When a racing drone hits a gate, its 115 g battery wants to slide forward into the flight controller, and this piece stands between them on the floor board. The pack's front is 35 mm wide and reaches 23.5 mm above the board; the controller's case begins 9 mm ahead of it. A USB socket in that case faces the battery, 3.5 mm to the right of the middle, with an opening 9.4 mm wide from 5.7 to 11.5 mm above the board, and its plug must go in while the battery is out. Allow for ten times gravity, and 1,500 pieces a year.

At ten times gravity the pack pushes with 11 N. A hard stop would dent the soft cells, so this is a foam block, die-cut from 8 mm sheet and stuck to the board.

It is 34 mm wide and 15 mm high, so it meets the pack across nearly its full width and past half its height. The notch leaves about 360 mm² of face, which makes the pressure only 0.03 MPa. The 8 mm thickness stops 1 mm short of the controller's case: normally the two do not touch, and in a hard knock the foam leans on the case.

The USB plug passes through a notch 14 mm wide and 10.5 mm deep, centred on the socket. The foam left below it is 4.5 mm high, about 1.2 mm under the socket's opening, which gives the plug's grip some room.

CAD program (CadQuery, mm):

```python
"""Battery stop, drawn lying flat as it is cut from the sheet.

In the craft y = 0 is the top of the floor board and y points up, z = 0 is the pack's front and z points forward, and +x is the craft's left.
"""

import cadquery as cq

FC_AT = (-3.5, -21.5)
STOP, STOP_NOTCH = (34, 15, 8), (14, 10.5)  # foam ahead of the pack, notched for the USB plug

notch = (
    cq.Workplane("XY")
    .center(FC_AT[0], STOP[1] - STOP_NOTCH[1] / 2)
    .rect(*STOP_NOTCH)
    .extrude(STOP[2])
)

stop = (
    cq.Workplane("XY")
    .box(*STOP, centered=(True, False, False))
    .cut(notch)
    .edges("|Z")
    .fillet(1)
)

result = stop
```
